- Carries a lifter's whole load, 1.69 kN, from its piston to a chain. Nothing in this joint may be able to unscrew.
- Datum: underside of the piston crown's inner web, z = 0 upward.
- Crown: web 2.5 mm thick, bore 26 mm, chamfered 0.5 mm at both ends, with a recess below 32.4 mm across and 4 mm deep. A stop with a 12.5 mm web and the same bore sits directly on it. Both go on from the top.
- Guide: a bronze bush with a 25 mm bore runs on the rod between z = 30 and 124.
- Chain: 6 mm wire on an 8 mm cross bolt at z = 158. The bolt's plain shank is 20.3 mm long. The second link lies crosswise, its lowest point at z = 166.
- Side pull at the bolt: 250 N, up to 121 mm from the bush's middle.
- 200 strokes a day. 200 a year.

With no thread allowed, the rod gets a solid head, 32 x 4 mm, under the crown. Bearing pressure is 1690 / 232 mm² = 7 MPa.

Above it a 26.03 mm seat, 15 mm long, is a press fit for crown and stop. The shank is 24.8 mm, so both slide down freely to the seat, and a 2 mm cone leads them on. The side pull bends the shank by 250 x 121 / 1,497 mm³ = 20 MPa.

C45 bar is turned, then milled for the fork. Shank and seat are ground, and the shank is hard chromed to run in bronze.

The fork is 20 mm over its flats, just inside the bolt's plain shank, so no thread bears on a cheek. An 8.5 mm slot leaves cheeks of 5.75 mm. It is 24 mm deep, which lets the link swing under the bolt. The rod ends at z = 166.5, so the slot's mouth flares by 1.5 mm to clear the second link.

CAD program (CadQuery, mm):

```python
"""Piston rod. From the face of its head that bears on the crown."""

import cadquery as cq

EDGE = 0.5  # broken edge and lead-in
PRESS = 0.03  # by which a hole is smaller than what is pressed into it
BEAM_W = 50
BEAM_Z = 117
BASE_T = 15
BASE_Z = BEAM_Z + BEAM_W / 2
BASE_SPIGOT = 7
PISTON_Z = BASE_Z + BASE_T + BASE_SPIGOT
CUP_H = 84
WELL_SINK = 11.5
WELL_FLOOR = 6.5
STOP_WEB = 12.5
ROD_D = 25
ROD_PLAY = 0.2
ROD_SEAT_D = 26
ROD_LEAD = 2
ROD_HEAD_D = 32
ROD_HEAD_T = 4
FORK_Z, FORK_TOP, FORK_W, FORK_FLAT, FORK_SLOT, FORK_DEPTH, FORK_HOLE = 392, 8.5, 20, 24, 8.5, 24, 8.2
FORK_MOUTH = 1.5  # lead-in of the slot, which also clears the bow of the chain's second link
CROWN_Z = PISTON_Z + CUP_H
STOP_Z = CROWN_Z - WELL_SINK
ROD_Z = STOP_Z - WELL_FLOOR + ROD_HEAD_T
ROD_SEAT_L = STOP_Z + STOP_WEB - ROD_Z
ROD_L = FORK_Z + FORK_TOP - ROD_Z

rod, seat, head = (ROD_D - ROD_PLAY) / 2, (ROD_SEAT_D + PRESS) / 2, ROD_HEAD_D / 2
part = (
    cq.Workplane("XZ")
    .polyline([
        (0, -ROD_HEAD_T),
        (head - EDGE, -ROD_HEAD_T),
        (head, -ROD_HEAD_T + EDGE),
        (head, 0),
        (seat, 0),
        (seat, ROD_SEAT_L),
        (rod, ROD_SEAT_L + ROD_LEAD),
        (rod, ROD_L - EDGE),
        (rod - EDGE, ROD_L),
        (0, ROD_L),
    ])
    .close()
    .revolve(360, (0, 0), (0, 1))
)

fork = cq.Workplane("XZ", origin=(0, 0, ROD_L))
slot = fork.slot2D(2 * FORK_DEPTH, FORK_SLOT, 90).extrude(ROD_D, both=True)
mouth = fork.polygon(4, FORK_SLOT + 2 * FORK_MOUTH).extrude(ROD_D, both=True)
flats = (
    fork.pushPoints([(side * (FORK_W + FORK_SLOT) / 2, 0) for side in (-1, 1)])
    .slot2D(2 * FORK_FLAT, FORK_SLOT, 90)
    .extrude(ROD_D, both=True)
)
hole = cq.Workplane("YZ", origin=(0, 0, ROD_L - FORK_TOP)).circle(FORK_HOLE / 2).extrude(ROD_D, both=True)

result = part.cut(slot).cut(mouth).cut(flats).cut(hole)
```
